- Joins three wire legs to the end of an axle on a walking clockwork toy.
- The legs lie in one plane, z = 0, at 120° to each other. Each is 1.2 mm wire with a flattened end, about 2.4 mm wide and 0.5 mm thick, that starts 1.2 mm from the axis. It is round again from 4.1 mm out.
- The axle is 2.0 mm, knurled to 2.06 mm. It comes from −z and ends at z = −1.7.
- A collar on the axle reaches z = −13.4, and a winding key turns beyond z = 7.3.
- Torque 34 N mm when someone holds the legs; about 2 N at a foot.
- In full view, indoors.
- 100,000 a year, two for each toy.

The legs must neither turn nor pull out, and gluing or pressing three of them would be slow at this volume. So the hub is moulded round them in ABS, which locks on the flattened ends and gives a clean visible surface.

The hub is 9 mm across, enough to enclose the wire until it is round again. It parts in the plane of the legs and is drafted both ways from there.

Most of its 8.7 mm length lies toward the frame, to give the axle a blind seat 5.5 mm deep. The bore is 1.97 mm, so the knurl grips. The seat stops 1.7 mm short of the legs' plane, which leaves solid plastic between axle and wires.

Three blind holes, 1.2 mm wide and 3.5 mm deep, thin the thick wall round the seat. Rims are rounded to 0.4 mm.

The part in CadQuery (millimetres):

```python
"""Hub. Moulded round three legs, which lie in z = 0; the inner face has a blind seat for the axle and three core holes."""

import math
import cadquery as cq

GRIP = 0.03  # moulded hubs on steel, besides the knurl
LEAD = 0.2  # lead-in of bores and shaft ends
DRAFT = 0.6

AXLE_D, AXLE_L = 2, 47
HUB_D, HUB_L, HUB_Z, HUB_EDGE = 9, 8.7, 18, 0.4
HUB_CORE_D, HUB_CORE_R, HUB_CORE_DEPTH = 1.2, 2.6, 3.5
LEG_Z = 25.2
LEGS = 3
WIRE_D = 1.2
LEG_START, ANCHOR_L = 1.2, 1.5  # the flattened end inside the hub


def taper(length):
    return abs(length) * math.tan(math.radians(DRAFT))


ANCHOR_END = LEG_START + ANCHOR_L + 1.2 * WIRE_D


def leg_anchor():
    """The end of a leg, hammered flat so that it can neither turn in the hub nor pull out."""
    return (
        cq.Workplane("YZ", origin=(LEG_START, 0, 0))
        .ellipse(0.98 * WIRE_D, 0.2 * WIRE_D)
        .workplane(offset=ANCHOR_L)
        .ellipse(0.98 * WIRE_D, 0.2 * WIRE_D)
        .workplane(offset=ANCHOR_END - LEG_START - ANCHOR_L)
        .circle(WIRE_D / 2)
        .loft(ruled=True)
    )


def make_leg():
    """About the axle, with the thigh along X, as far as it matters to the hub."""
    thigh = cq.Workplane("YZ", origin=(ANCHOR_END, 0, 0)).circle(WIRE_D / 2).extrude(HUB_D / 2)
    return thigh.union(leg_anchor())


inner, floor, bore = HUB_Z - LEG_Z, AXLE_L / 2 - LEG_Z, (AXLE_D - GRIP) / 2
outer = inner + HUB_L

hub = (
    cq.Workplane("XZ")
    .polyline([(0, inner), (HUB_D / 2 - taper(inner), inner), (HUB_D / 2, 0), (HUB_D / 2 - taper(outer), outer), (0, outer)])
    .close()
    .revolve(360, (0, 0, 0), (0, 1, 0))
    .faces("<Z or >Z")
    .edges()
    .fillet(HUB_EDGE)
)

seat = (
    cq.Workplane("XZ")
    .polyline([(0, inner), (bore + LEAD, inner), (bore, inner + LEAD), (bore, floor), (0, floor)])
    .close()
    .revolve(360, (0, 0, 0), (0, 1, 0))
)
hub = hub.cut(seat)

core = cq.Workplane(
    obj=cq.Solid.makeCone(
        HUB_CORE_D / 2,
        HUB_CORE_D / 2 - taper(HUB_CORE_DEPTH),
        HUB_CORE_DEPTH,
        pnt=cq.Vector(HUB_CORE_R, 0, inner),
    )
)
leg = make_leg()
for i in range(LEGS):
    angle = 360 / LEGS * i
    hub = hub.cut(core.rotate((0, 0, 0), (0, 0, 1), angle))
    hub = hub.cut(leg.rotate((0, 0, 0), (0, 0, 1), angle))

result = hub
```
